In a plasma torch, this part holds a live copper post on the axis of an earthed body and brings air past it. Sizes in mm, z forward from a step in the body.

- Body: bore 28 for 12 behind the step, 31.5 in front. An M6 lock screw from below at z 12 reaches to 11 from the axis.
- Barrel, earthed: bore 28, rear end at z 22.
- Ceramic sleeve: bore 21, from z 34 forward. It must stay on when the barrel is off.
- Post: stem 6.88, z 28 to 58, with a 4 mm cross pin, 18 long, at z 53. A 6 mm cable plugs in from behind.
- Air, up to 3.5 bar: M6 fitting at the rear, 8.5 above the axis; outlet inside the sleeve at z 58. No leaks outward.
- 10 kV, ozone. The electrode, from z 74, reaches about 300 °C (estimate).
- 500 a year.

PTFE resists tracking and ozone and works to about 260 °C. Whether the air keeps the post below that must be tested. It is turned from rod and drilled in a jig.

A 31.2 mm collar rests on the body's step and the barrel traps it in front. The lock screw enters a blind seat in it, which stops turning.

A 20.6 mm spigot laps 24 mm into the sleeve. A surface discharge from the live cross pin to the barrel must travel 1.3 + 17.6 + 3.7 = 22.6 mm. Behind the post, 40 mm of bore surrounds the cable.

The 6.8 mm bore grips the stem by 0.08 mm, and the pin secures it. This grip alone would not seal the stem, which air reaches through the pin's hole, as it does not last: PTFE expands by about 0.00012 per K and copper by 0.000017, so it is gone after 0.08 / (6.8 × 0.000103) = 114 K, at about 135 °C, and air would leak back along the cable. So a 5 x 1 mm O-ring of FFKM, in a grade for 300 °C, seals the stem behind the pin. The post's designer is asked for its groove at z 47, 1.4 mm wide and 5.3 mm across its floor, and to leave the pin's hole out of the stem. None may be made before the stem has this groove, as without it the ring cannot be fitted and the stem leaks once hot. At 260 °C the bore has grown to 7.00 mm and the groove's floor to 5.32 mm, which leaves (7.00 - 5.32) / 2 = 0.84 mm for a cord that is about 0.97 mm thick once stretched, so the ring is still squeezed. A 0.5 mm chamfer at the front of the bore lets it in. The pin's hole is drilled through both parts only after pressing, so that its edge cannot cut the ring; the model shows the part with this hole, as finished. FKM, which lasts to about 200 °C, will not do: the ring sits 74 - 47 = 27 mm behind the electrode on solid copper, and gets nearly as hot as the post's front end. With FFKM the PTFE's 260 °C stays the limit that the test must show.

The 5 mm air hole from the fitting would break out of the spigot. A 3 mm hole, 6.4 mm off the axis, meets it and leaves about 1.5 mm of wall on both sides, and 1 mm beside the chamfer at the mouth of the bore.

O-rings in two grooves seal barrel and sleeve; one also holds the sleeve on.

CAD program (FreeCAD, mm):

```python
"""Insulator. Its spigot laps the ceramic sleeve against tracking, and the spigot's O-ring seals the sleeve and keeps it on when the barrel is off.

z runs forward and y up; the step in the body lies at z 122.
"""

import FreeCAD as App
import Part
from FreeCAD import Vector

UP = Vector(0, 0, 1)
DOWN = Vector(0, 0, -1)
LEFT = Vector(-1, 0, 0)
FRONT = Vector(0, 1, 0)
POCKET_END = 110
LOCK_Z = 134
LOCK_SEAT_D = 6.2
LOCK_SEAT_R = 11
TORCH_BORE, COLLAR_BORE, COLLAR_Z, SLIP = 28, 31.5, 122, 0.1
BARREL_Z = 144
CERAMIC_Z = 156
CERAMIC_BORE = 21
SPIGOT_D = 20.6
SPIGOT_END = 180
CERAMIC_PLAY, COLLAR_PLAY = 0.6, 0.5  # the barrel seats on the earthed body alone, hot or cold
AIR_R, AIR_D, AIR_END, AIR_OUT_R, AIR_OUT_D, AIR_OUT_START = 8.5, 5, 153, 6.4, 3, 151  # two holes that meet
TORCH_PORT = 6
TORCH_PORT_DEPTH = 14
CONDUCTOR_BORE = 6.8
CONDUCTOR_LEAD_IN = 0.5
CROSS_PIN_D = 4
CROSS_PIN_Z = 175
SEAL_DEPTH = 1.15
SEAL_GROOVE_W = 2
SEAL_Z = 149
CERAMIC_SEAL_Z = 162


def rod(d, z0, z1, at=(0, 0)):
    """A round boss or hole along z."""
    return Part.makeCylinder(d / 2, z1 - z0, Vector(*at, z0))


def drill(d, start, way, depth):
    """A hole, or a boss, from start along way."""
    return Part.makeCylinder(d / 2, depth, start, way)


def blind_hole(d, start, way, depth):
    """A hole that ends in the drill's point."""
    point = Part.makeCone(d / 2, 0, 0.3 * d, start + way * depth, way)
    return drill(d, start, way, depth).fuse(point)


def turned(*corners):
    """A solid turned about the z axis, from (diameter, z) corners."""
    points = [Vector(d / 2, 0, z) for d, z in corners]
    profile = Part.Face(Part.makePolygon(points + points[:1]))
    return profile.revolve(Vector(0, 0, 0), UP, 360)


def seal_groove(d, bore, z):
    """The corners of an O-ring's groove in a diameter d that enters this bore."""
    root, half = bore - 2 * SEAL_DEPTH, SEAL_GROOVE_W / 2
    return (d, z - half), (root, z - half), (root, z + half), (d, z + half)


body, collar, shoulder = TORCH_BORE - SLIP, COLLAR_BORE - 3 * SLIP, CERAMIC_Z - CERAMIC_PLAY
insulator = turned((0, POCKET_END), (body - 1, POCKET_END), (body, POCKET_END + 1), (body, COLLAR_Z), (collar, COLLAR_Z),
                   (collar, BARREL_Z - COLLAR_PLAY), (body, BARREL_Z - COLLAR_PLAY), *seal_groove(body, TORCH_BORE, SEAL_Z),
                   (body, shoulder), (SPIGOT_D, shoulder), *seal_groove(SPIGOT_D, CERAMIC_BORE, CERAMIC_SEAL_Z),
                   (SPIGOT_D, SPIGOT_END - 1), (SPIGOT_D - 1, SPIGOT_END), (0, SPIGOT_END))
mouth = CONDUCTOR_BORE / 2 + CONDUCTOR_LEAD_IN
holes = [
    rod(CONDUCTOR_BORE, POCKET_END, SPIGOT_END),
    Part.makeCone(0, mouth, mouth, Vector(0, 0, SPIGOT_END - mouth), UP),  # chamfer that lets the post's O-ring in
    drill(CROSS_PIN_D, Vector(SPIGOT_D, 0, CROSS_PIN_Z), LEFT, 2 * SPIGOT_D),  # drilled with the post, after pressing, to spare the O-ring
    blind_hole(AIR_D, Vector(0, AIR_R, POCKET_END), UP, AIR_END - POCKET_END),
    blind_hole(AIR_OUT_D, Vector(0, AIR_OUT_R, SPIGOT_END), DOWN, SPIGOT_END - AIR_OUT_START),
    rod(TORCH_PORT, POCKET_END, POCKET_END + TORCH_PORT_DEPTH, (0, AIR_R)),
    blind_hole(LOCK_SEAT_D, Vector(0, -collar, LOCK_Z), FRONT, collar - LOCK_SEAT_R),  # the lock screw keeps it from turning and dropping out
]
for hole in holes:
    insulator = insulator.cut(hole)

result = insulator.removeSplitter()
Part.show(result)
```
